- Keeps a pool cleaner's supply hose on its barb.
- The hose is soft, 15 mm bore and 20 mm outside. It is pushed home against a shoulder, which is the datum.
- Barb, from the shoulder: a 15.2 mm shank, then a crest 16.4 mm across at 15 mm, tapering to its tip at 21 mm.
- The part waits on the hose and is brought down over the joint once the hose is home. It must come off again for packing.
- Pull on the joint: 38 N from 1.8 bar on the 16.4 mm crest, where the hose seals, plus 30 N if someone lifts the cleaner by its hose.
- Sunlight and chlorinated water up to 35 °C.
- One per cleaner, 60,000 a year.

There is nothing rigid on the hose to screw onto, so I let the nut cut its own way: an inner thread of 3 mm pitch and up to 0.5 mm height, five turns long, bites into the soft hose. Turning the nut walks it down over the barb, and turning it back frees it.

It is 18 mm long and covers the barb's crest. There the bore leaves 1.8 mm between crest and nut for a hose wall that would be 2.3 mm thick when stretched, a squeeze of about a fifth. The leading end opens to 21.3 mm, so it starts easily.

Acetal is slippery against the hose and tough enough for the warm nut to be stripped straight off its threaded core. A thread 0.5 mm high stretches it by about 5%, which avoids an unscrewing mould. The thread's crest is 19.3 mm across all along, to bite the hose in every turn, so the bore widens only from 20 to 20.3 mm toward the leading end. At 20.7 mm the first turn would stand 0.7 mm high and be stretched by 7%, over the 5% or so that is usual for acetal. Eight ribs join a thin inner sleeve to a 31 mm outer skirt, so there is no thick wall to sink. The acetal must be a UV-stabilised copolymer, as plain acetal chalks and cracks in the sun. The 68 N hold is to be tested.

The model, in FreeCAD:

```python
"""Hose nut."""

import math
import FreeCAD as App
import Part
from FreeCAD import Vector

LEADER_D = 20
NUT_R = 15.5
NUT_L = 18
NUT_BORE_R, NUT_PITCH, NUT_THREAD, NUT_TURNS = LEADER_D / 2 + 0.15, 3, 0.5, 5  # its thread bites into the hose


def lean(height, degrees):
    return height * math.tan(math.radians(degrees))


def polygon(points):
    """A closed wire in the XZ plane from (radius, z) corners."""
    corners = [Vector(r, 0, z) for r, z in points]
    return Part.makePolygon(corners + corners[:1])


def spun(points):
    """A body of revolution about z from (radius, z) corners."""
    return Part.Face(polygon(points)).revolve(Vector(0, 0, 0), Vector(0, 0, 1), 360)


def rib(x0, x1, root, tip, thick=1.5, draft=0.75):
    """A radial rib along x that widens from tip to root on all four sides."""
    sections = []
    for z, grow in ((root, lean(tip - root, draft)), (tip, 0)):
        a, b, w = x0 - grow, x1 + grow, thick / 2 + grow
        sections.append(Part.makePolygon([Vector(a, -w, z), Vector(b, -w, z), Vector(b, w, z), Vector(a, w, z), Vector(a, -w, z)]))
    return Part.makeLoft(sections, True, True)


def around(shape, count, start=0.0):
    return [shape.rotated(Vector(0, 0, 0), Vector(0, 0, 1), start + k * 360 / count) for k in range(count)]


def make_hose_nut():
    r, start = NUT_BORE_R, (NUT_L - NUT_TURNS * NUT_PITCH) / 2
    ridge = polygon([(r + out, start + up) for out, up in ((0.3, -1.1), (0.05 - NUT_THREAD, -0.2), (-NUT_THREAD, 0.2), (0.3, 0.8))])
    helix = Part.makeHelix(NUT_PITCH, NUT_PITCH, r)
    helix.translate(Vector(0, 0, start))
    turn = Part.Wire(helix.Edges).makePipeShell([ridge], True, True)
    nut = spun([(r + 0.5, 0), (NUT_R - 2.4, 0), (NUT_R - 2, 4), (NUT_R, 4), (NUT_R - 0.2, NUT_L - 0.8), (NUT_R - 1, NUT_L), (NUT_R - 2, NUT_L), (NUT_R - 2.2, 7), (r + 1.7, 7), (r + 1.5, NUT_L), (r - 0.15, NUT_L), (r, 0.4)])  # a wider leading end would make the first turn too high to strip off its core
    nut = nut.multiFuse(around(rib(r + 0.8, NUT_R - 1.5, 6, NUT_L - 0.5, 1.4), 8)).removeSplitter()
    for k in range(NUT_TURNS):
        nut = nut.fuse(turn.translated(Vector(0, 0, k * NUT_PITCH)))
    return nut.removeSplitter()


result = make_hose_nut()
Part.show(result)
```
